- Connects a gas spring to the inside of a hinged sheet steel cover.
- The spring ends in a ball stud with an M6 thread 12 mm long, square to the lug's plane. The ball's centre lies 9 mm from the lug's face. A nut 5.2 mm high goes on the thread.
- The stud's axis lies 12.1 mm from the cover's inner face and parallel to it.
- At assembly the springs are already in place. The cover is pushed on from the front, along a line 4 degrees off square to that face, and must pick up both studs; the nuts are tightened later.
- Spring force: 180 N extended, perhaps 240 N compressed. It points down along the cover, and 5 to 20 degrees towards its skin, over the whole swing. The spring is 160 mm long with the cover shut, and reaches its free length of 245 mm with the cover open at 90 degrees.
- The cover is 1.5 mm steel, welded and powder coated.

The stud is there before the cover, so a round hole won't do. The lug has an open slot, 6.6 mm wide for the M6 thread, that faces away from the cover and is tilted 4 degrees to follow the cover's path. The spring always pushes towards the skin, into the slot's closed end, so the lug stays hooked even before its nut is tight.

Pushed on shut, though, the cover can't pick up the studs: a free spring is 245 mm long and has only 160 mm there, so its stud hangs 85 mm too low for the slot. No shape of lug cures that. This need is not met, and the lead engineer has to decide on another order of assembly. The lug suits this one: hinge the cover with the springs still unhooked, prop it open at 95 degrees, hold the stud of each extended spring at the mouth of its slot, lower the cover to 90 degrees, so that the slots slide over the studs, and tighten the nuts. At 95 degrees the slot's closed end is 250.6 mm from the spring's fixed end, 5.6 mm beyond the stud's reach, which leaves the stud just outside the mouth. At 93 degrees it would still foul the lug.

It is a flat piece of 3 mm mild steel, laser cut, welded on edge to the cover and coated with it. Lug and nut take 8.2 mm of the 12 mm thread.

The force acts 12.1 mm above the weld and tips the lug downwards. The foot is therefore 54 mm long and runs 40 mm up the cover from the stud. With 240 N, the weld's upper end is pulled with only 240 x 12.1 / 54 = 54 N, which the thin skin can take. The ball also stands 9 + 1.5 = 10.5 mm to the side of the lug's middle. That twists the foot, with 240 x 10.5 / 54 = 47 N across each end, in the plane of the skin. The push towards the skin, at most 240 x sin 20° = 82 N, rolls the foot sideways with 82 x 10.5 = 861 N mm. Even if the skin on one side took it all, over the foot's length, that is 861 / (54 x 1.5² / 6) = 43 N/mm², which it can take too. Above the foot the outline narrows to 28 mm round the slot.

The model, in CadQuery:

```python
"""Strut lug.

The origin is on the stud's axis; x runs up the cover and y away from its skin.
The cover's inner face is at y = -reach.
"""

import cadquery as cq

SHEET = 1.5
CREASE = (24, 1617)
CREASE_UP = 14
COVER_TUCK = 10
STRUT_END = (42, 1633)
LUG = 3
BROW = cq.Plane(cq.Location((0, *CREASE), (1, 0, 0), 90 - CREASE_UP))  # the cover's upper face
LUG_AT = BROW.toLocalCoords(cq.Vector(0, *STRUT_END))  # the ball stud, seen from the cover's upper face

reach = -LUG_AT.z - SHEET
slot = (
    cq.Workplane("XY")
    .transformed(rotate=(0, 0, COVER_TUCK - CREASE_UP))
    .center(0, 10)
    .slot2D(20 + 6.6, 6.6, 90)
    .extrude(LUG)
)  # hooks over the ball stud
lug = (
    cq.Workplane("XY")
    .polyline([(-14, -reach), (40, -reach), (14, 10), (-14, 10)])
    .close()
    .extrude(LUG)
    .cut(slot)
)

result = lug
```
